- Covers the light strip along the left side of a delivery robot's cabin and spreads the light of an LED tape.
- It lies in a groove in the cabin's skin: 26 mm high, 5.5 mm deep, middle 637 mm above the floor, flanks opening outward by 0.6° each.
- Plan of the skin there, from the robot's axis with the rear +y: a rounded square of half width 185 mm, from y = -175 to 178, with superellipse exponents 7.6 in front and 6 behind. The groove runs round both left corners, from x = -166 in front to x = -153 at the rear.
- The tape, 10 mm high, is stuck to the groove's floor and stands 2 mm high. It runs on 12 V, from a supply laid out for its 1.7 W, and has 60 LEDs a metre, 16.7 mm apart.
- The strip is glued in from outside; passers-by brush against it.
- Yearly need: 2,000.

Light has to pass evenly, and the strip has to keep its curve round two corners. Opal PC, injection moulded to that curve, keeps it, scatters the light and withstands knocks.

Opal PC alone can't even out a tape of 60 LEDs a metre: they stand 16.7 mm apart and only 1.5 mm behind the face, where an even glow takes a distance of about their spacing, so they show as a row of dots. The groove is too shallow for that distance. So the designer who picks the tape is asked to change it to a 12 V COB tape, at most 10 mm wide and 2 mm high and of no more than 1.7 W (about 5 W a metre), whose LEDs lie close together under one layer of phosphor. With that tape the strip glows evenly along its length, but stays brightest along its middle.

The section is a shallow channel. Its face is 2.5 mm thick and stands 0.5 mm proud of the skin. Its two edges, 2.3 mm thick along the side and thinning round the corners to 1.6 mm at the rear end, reach 5.1 mm into the groove and leave 0.4 mm for glue at the floor. The space between them is about 21 mm high, so the 10 mm tape fits with room above and below, and 1.5 mm of air stays between tape and face.

At 25.6 mm high it has 0.2 mm play on each side of the groove. Its flanks follow the groove's 0.6° taper, so it goes in freely and closes the gap only when home.

CAD program (CadQuery, mm):

```python
"""Left diffuser."""

import math
import cadquery as cq

SEAM = 1
GAP = 2
NECK_Z = 348
CABIN_ROWS = [(320, 242, -242, 242, 2, 2), (360, 233, -233, 233, 2.05, 2.05), (400, 223, -223, 222, 2.35, 2.25), (450, 211, -210, 207, 3, 2.8),
              (500, 200, -197, 195, 3.9, 3.6), (570, 189, -183, 183, 5.8, 5), (640, 185, -175, 178, 7.6, 6), (715, 187, -171, 180, 8, 6),
              (790, 192, -169, 185, 8, 6), (880, 196, -166, 191, 8, 6), (980, 201, -163, 198, 8, 6)]
FRONT_X = 165
REAR_X = 152
STRIP_Z, STRIP_H, GROOVE = 637, 26, 5.5


def prism(plane, points, start, end):
    return cq.Workplane(plane).workplane(offset=start).polyline(points).close().extrude(end - start)


def squircle(z, half, front, back, full_front, full_back, inset):
    """The cabin's outline at one height, `inset` inside the skin."""
    middle, depth, points = (front + back) / 2, (back - front) / 2, []
    for k in range(56):
        u, v = -math.sin(k * math.tau / 56), math.cos(k * math.tau / 56)
        n = full_back if v > 0 else full_front
        r = (abs(u) ** n + abs(v) ** n) ** (-1 / n)
        normal = cq.Vector(math.copysign(abs(u) ** (n - 1), u) / half, math.copysign(abs(v) ** (n - 1), v) / depth, 0).normalized()
        points.append(cq.Vector(half * r * u, middle + depth * r * v, z) - normal * inset)
    step = cq.Vector(points[1].x, 0, 0)
    edge = cq.Edge.makeSpline([*points, points[0]], tangents=[step, step], parameters=list(range(57)), scale=False)
    return cq.Wire.assembleEdges([edge])


def cabin(inset):
    return cq.Workplane(obj=cq.Solid.makeLoft([squircle(*row, inset) for row in CABIN_ROWS]))


def layer(outer, inner, zone):
    """What lies in a zone between two depths under the cabin's skin."""
    return zone.intersect(cabin(outer)).cut(cabin(inner))


def side_zone():
    """The right side between the front and the rear seam."""
    return prism("XY", [(FRONT_X + GAP / 2, -260), (300, -260), (300, 260), (REAR_X + SEAM, 260), (REAR_X + SEAM, 0), (FRONT_X + GAP / 2, 0)], NECK_Z + SEAM, 975)


def band(height, draft=0.6):
    """The light strip's band on the right side, opening outward."""
    lean = 45 * math.tan(math.radians(draft))
    return prism("XZ", [(140, STRIP_Z - height / 2 + lean), (230, STRIP_Z - height / 2 - lean), (230, STRIP_Z + height / 2 + lean), (140, STRIP_Z + height / 2 - lean)], -250, 250)


def make_right_diffuser():
    diffuser = layer(-0.5, GROOVE - 0.4, band(STRIP_H - 0.4).intersect(side_zone()))
    return diffuser.cut(band(STRIP_H - 5, -0.6).intersect(cabin(2)))


piece = make_right_diffuser()

result = piece.mirror("YZ")
```
